We need the cover of a hinged photomask box. Datum: box centre where the rims meet, front at −y, in mm.

Base: rim 200 square, corners R21. A lip, 1.6 in and 2.5 high, also turns in round two latch pockets, 19.5 wide and 14.8 deep, at x ±52. In each, a tooth 4 wide reaches y −94, underside at z −8; below it a plunger pushes 2 inward. It must free the catch with under 15 N, then lift the lid. Pins of 3 mm at y 107, z −1 pass cheeks 3 thick at x ±51.75, ±58.25, ±64.75. The mask's nest, 158 wide outside, rises to the rims at its sides.

Four mask clamps at ±85.5 both ways seat at z 13.6, each with two 2.1 holes 5.2 apart across the diagonal, in a 1.6 floor. Together they lift with 13.6 N.

Box above: recess 186.6 square, 2.3 deep; design load 35 N. Opened, the lid rests on the bench, z −20. Block light under 450 nm; drain static.

Amber dissipative polycarbonate answers both light and static. Injection moulding lets the catches, hinges and pegs come with the shell, under a 2.4 mm ceiling.

Each latch is a tongue hanging from that ceiling, 2.2 mm thick at its root and 21.6 mm long to the tooth. If someone holds the lid down and pushes the full 2 mm, it strains 3 x 2.2 x 2 / (2 x 21.6²) = 1.4%, for a moment. Its recess has a 12 degree floor that passes the tooth by 0.15 mm, so it still catches when mouldings vary. The tip is bevelled at 40 degrees, and the plunger lifts the lid on it. Hoods close on the latch pockets.

The lugs' bores are 3.2 mm and sit 0.1 mm above the pins' axis. All play is then over the pin, and the clamps cannot raise the rear.

A ridge 2 mm high fits the next box and touches the bench when the lid lies open. Crush ribs on the heat-staked pegs take up the play in the clamps' holes, so the clamps cannot turn. A bar at the front gives the thumb a hold.

The part in CadQuery (millimetres):

```python
"""Lid."""

from math import pi, radians, tan
import cadquery as cq

SIZE, CORNER_R, WALL, RIB, THIN = 200, 21, 2.4, 1.5, 1.2
HALF = SIZE / 2
DRAFT, RIB_DRAFT, EDGE_R, COVE_R, ROOT_R = 2, 0.5, 2, 1, 0.5
WALL_INSET, ROOM_INSET = 1, 3
LIP_INSET, LIP_H, LIP_PLAY = 1.6, 2.5, 0.3  # dust joint: the rims close in front of a lip
STACK_INSET = 7
STACK_H = 2
STACK_LEAD = 0.6
IN_WALL = HALF - LIP_INSET  # where ribs and bosses root in the wall
PEG_D, PEG_HOLE, PEG_GRIP = 2, 2.1, 1.6  # pegs that are heat-staked over a floor PEG_GRIP thick
PEG_HEAD_D = 3.6
PEG_HEAD_H = 1
CRUSH_D, CRUSH_TAPER = 2.4, 4  # crush ribs on the lid's pegs take up their play, so that a retainer cannot turn
RIM = 20
LID_H, LID_BAND = 16, 5.3
CEILING = LID_H - WALL
FRAME_AT, FRAME_L, FRAME_H, HINGE_RIB_Y, BACK_BAR_Y = 84, 116, 2.5, 88, 90
TAB_Y, TAB_IN, TAB_OUT, TAB_DROP, TAB_T = 51, 80, 91, 4, 2
THUMB_W, THUMB_H, THUMB_OUT = 17, 5.2, 2.5
HINGE_X, HINGE_Y, HINGE_W = 55, 107, 16
HINGE_Z = (RIM + LID_H + STACK_H) / 2  # at half height, so that the open lid lies on the bench
PIN_D = 3
LUG_BORE = 3.2
LUG_T = 3
LUG_R = 4
LUG_PITCH = (HINGE_W - LUG_T) / 2
LUG_BORE_Z = HINGE_Z - RIM + (LUG_BORE - PIN_D) / 2  # play lies over the pin, so the rims stay shut
LATCH_X = 52
CELL_W = 19.5
CELL_L = 14.8
CELL_R = 0.8
TONGUE_Y, TONGUE_W, TONGUE_ROOT_W, TONGUE_T, TONGUE_DROP = -94.8, 14, 16, 2.2, 10
TOOTH_Z = 12
LAND = 0.3
BITE = 0.8
RECESS_W, RECESS_H, RECESS_D, DRAW, CATCH_PLAY = 5.2, 2.6, 1, 12, 0.15
RECESS_Z = TOOTH_Z - CATCH_PLAY - BITE * tan(radians(DRAW))
CAM, CAM_Z = 40, RECESS_Z - LAND  # the bevel of the tongue's tip, on which the plunger lifts the freed lid
HUB_AT = 85.5
PEG_AT = 2.6


def rounded(width, length, radius):
    """A sketch of a rectangle with round corners."""
    return cq.Sketch().rect(width, length).vertices().fillet(radius)


def slab(inset, z0, z1):
    """The box's outline, set in by inset at z0 and drafted from there to z1."""
    outline = rounded(SIZE - 2 * inset, SIZE - 2 * inset, CORNER_R - inset)
    return cq.Workplane("XY", origin=(0, 0, z0)).placeSketch(outline).extrude(z1 - z0, taper=DRAFT)


def fence(width, length, radius, z0, z1, thick=RIB):
    """A closed rib round a room of width x length, drafted from its root at z0 to its edge at z1."""
    high = abs(z1 - z0)
    root = thick + high * tan(radians(RIB_DRAFT))
    way = 1 if z1 > z0 else -1
    body = (
        cq.Workplane(cq.Plane((0, 0, z0), (1, 0, 0), (0, 0, way)))
        .placeSketch(rounded(width + 2 * root, length + 2 * root, radius + root))
        .extrude(high, taper=RIB_DRAFT)
    )
    inside = (
        cq.Workplane(cq.Plane((0, 0, z1), (1, 0, 0), (0, 0, -way)))
        .placeSketch(rounded(width, length, radius))
        .extrude(high, taper=RIB_DRAFT)
    )
    return body.cut(inside)


def fin(corners, thick, root):
    """A rib in the XZ plane through corners (x, z) or (x, z, radius), thickest at z = root and drafted from there."""
    xs, zs = [c[0] for c in corners], [c[1] for c in corners]
    body = (
        cq.Workplane("XY", origin=((min(xs) + max(xs)) / 2, 0, root))
        .rect(max(xs) - min(xs), thick)
        .extrude(max(zs) - min(zs) + 1, taper=RIB_DRAFT)
        .mirror("XY", (0, 0, root), union=True)
    )
    outline = cq.Workplane("XZ").polyline(list(zip(xs, zs))).close().extrude(thick, both=True)
    for x, z, radius in (c for c in corners if len(c) == 3):
        outline = outline.edges(cq.selectors.NearestToPointSelector((x, 0, z))).fillet(radius)
    return body.intersect(outline)


def bevel(y, z, angle):
    """What is cut from both tongues: it lies behind a face through (y, z) that is turned by angle from upright."""
    return (
        cq.Workplane("XY")
        .box(SIZE, TONGUE_T, 3 * TONGUE_T, centered=(True, False, True))
        .rotate((0, 0, 0), (1, 0, 0), angle)
        .translate((0, y, z))
    )


def pair(body, x):
    """Two copies of a body, left and right of the middle."""
    return body.translate((-x, 0, 0)).union(body.translate((x, 0, 0)))


def cell_walls(z0, z1, thick):
    """The walls round both latches, which are trimmed to the room of their shell."""
    return pair(fence(CELL_W, 2 * CELL_L, CELL_R, z0, z1, thick).translate((0, -HALF, 0)), LATCH_X)


def peg(length, staked):
    """Stands on z = 0. Staked, it has a head at length; as moulded, it is plain, and longer by that head's volume."""
    head = cq.Workplane("XY").circle(PEG_HEAD_D / 2).extrude(PEG_HEAD_H).faces(">Z").edges().fillet(PEG_HEAD_H / 2)
    if staked:
        return cq.Workplane("XY").circle(PEG_D / 2).extrude(length).union(head.translate((0, 0, length)))
    return cq.Workplane("XY").circle(PEG_D / 2).extrude(length + head.val().Volume() / (pi * PEG_D ** 2 / 4))


def crush_ribs(staked):
    """Three tapered ribs along a peg that stands on z = 0. Once it is staked, its hole has flattened them."""
    ribs = cq.Workplane("XY").polygon(3, CRUSH_D).extrude(PEG_GRIP, taper=CRUSH_TAPER)
    if staked:
        ribs = ribs.intersect(cq.Workplane("XY").circle(PEG_HOLE / 2).extrude(PEG_GRIP))
    return ribs


staked = True

axis_z, over_lip, w = HINGE_Z - RIM, LIP_H + 1, TONGUE_W / 2
lug = fin([(IN_WALL + 0.4, 0), (HINGE_Y - LUG_R - 0.5, 0, 1), (HINGE_Y - LUG_R, axis_z - LUG_R, LUG_R - 0.2),
           (HINGE_Y + LUG_R, axis_z - LUG_R, LUG_R - 0.2), (HINGE_Y + LUG_R, 0), (IN_WALL, CEILING - 1)], LUG_T, 0)
hinge_rib = fin([(HINGE_RIB_Y, CEILING), (HINGE_RIB_Y + 1, over_lip, 1), (IN_WALL, over_lip), (IN_WALL, CEILING)], RIB + 0.2, CEILING)
tab = fin([(TAB_IN, CEILING), (TAB_IN, -TAB_DROP, 2), (TAB_OUT - 4, -TAB_DROP, 2), (TAB_OUT, over_lip, 2),
           (IN_WALL, over_lip), (IN_WALL, CEILING)], TAB_T, CEILING)
tongue = fin([(-TONGUE_ROOT_W / 2, CEILING), (-w, 0), (1.5 - w, -TONGUE_DROP, 4), (w - 1.5, -TONGUE_DROP, 4), (w, 0),
              (TONGUE_ROOT_W / 2, CEILING)], TONGUE_T, CEILING)
room = slab(LIP_INSET - LIP_PLAY, 0, LIP_H + LIP_PLAY).union(slab(ROOM_INSET, LIP_H + LIP_PLAY, CEILING))
hoods = cell_walls(CEILING, 0, THIN).intersect(room)

# Tray with a rim band, a rebate for the base's lip, a stacking ridge, four stiffening ribs and a bar at the back
ceiling = cq.selectors.NearestToPointSelector((0, 0, CEILING))
lid = slab(0, 0, LID_BAND).union(slab(WALL_INSET, LID_BAND, LID_H))
lid = lid.faces(">Z").edges().fillet(EDGE_R + COVE_R)
lid = lid.cut(room)
lid = lid.faces(ceiling).edges().fillet(COVE_R)
ridge = SIZE - 2 * (STACK_INSET + RIB)
lid = lid.union(fence(ridge, ridge, CORNER_R - STACK_INSET - RIB, LID_H, LID_H + STACK_H))
lid = lid.newObject(lid.faces(">Z").val().outerWire().Edges()).chamfer(STACK_LEAD)
frame = (
    cq.Workplane(cq.Plane((0, 0, CEILING), (1, 0, 0), (0, 0, -1)))  # faces down, so its y points to the front
    .polarArray(FRAME_AT, 0, 360, 4)
    .slot2D(FRAME_L, RIB, 90)
    .pushPoints([(0, -BACK_BAR_Y)])
    .slot2D(THUMB_W, RIB)
    .extrude(FRAME_H, taper=RIB_DRAFT)
)
lid = lid.union(frame)
roots = lid.faces(ceiling).val().innerWires()
lid = lid.newObject([edge for root in roots for edge in root.Edges()]).fillet(ROOT_R)

# Side tabs that come down beside the nest, and two pegs for each retainer
tabs = tab.translate((0, -TAB_Y, 0)).union(tab.translate((0, TAB_Y, 0)))
for turn in (0, 180):
    lid = lid.union(tabs.rotate((0, 0, 0), (0, 0, 1), turn))
hanging = peg(PEG_GRIP, staked).union(crush_ribs(staked)).rotate((0, 0, 0), (1, 0, 0), 180)
for turn in (45, 135, 225, 315):
    for y in (-PEG_AT, PEG_AT):
        lid = lid.union(hanging.translate((HUB_AT * 2 ** 0.5, y, CEILING)).rotate((0, 0, 0), (0, 0, 1), turn))

# Latch tongues with a bevel and a recess; the hoods, whose edges close on the pockets like the rim; the thumb bar
tongue_mid = TONGUE_Y + TONGUE_T / 2 - (CEILING + RIM - TOOTH_Z) * tan(radians(RIB_DRAFT))
lid = lid.union(pair(tongue.translate((0, tongue_mid, 0)), LATCH_X))
lid = lid.edges(
    cq.selectors.BoxSelector((-SIZE, TONGUE_Y - 0.3, CEILING - 0.01), (SIZE, TONGUE_Y + TONGUE_T, CEILING + 0.01))
).fillet(ROOT_R)
lid = lid.cut(bevel(TONGUE_Y, CAM_Z - RIM, CAM + 180))
recess_mid = RECESS_Z + RECESS_H / 2 - RIM
recesses = cq.Workplane("ZX", origin=(0, TONGUE_Y, 0)).placeSketch(
    cq.Sketch().push([(recess_mid, -LATCH_X), (recess_mid, LATCH_X)]).rect(RECESS_H, RECESS_W)
)
lid = lid.cut(recesses.extrude(RECESS_D, taper=DRAW))
lid = lid.cut(recesses.extrude(-RECESS_D))
lid = lid.union(hoods)
thumb_bar = (
    cq.Workplane("XY", origin=(0, -HALF - THUMB_OUT + (THUMB_OUT + 1) / 2, 0))
    .placeSketch(rounded(THUMB_W, THUMB_OUT + 1, 0.8))
    .extrude(THUMB_H, taper=DRAFT)
)
lid = lid.union(thumb_bar)

# Hinge lugs, and the ribs behind them
lug = lug.rotate((0, 0, 0), (0, 0, 1), 90)
hinge_rib = hinge_rib.rotate((0, 0, 0), (0, 0, 1), 90)
lid = lid.union(pair(lug.union(pair(lug, LUG_PITCH)), HINGE_X))
lid = lid.union(pair(pair(hinge_rib, LUG_PITCH), HINGE_X))
lid = lid.cut(cq.Workplane("YZ", origin=(-HALF, HINGE_Y, LUG_BORE_Z)).circle(LUG_BORE / 2).extrude(SIZE))

result = lid
```
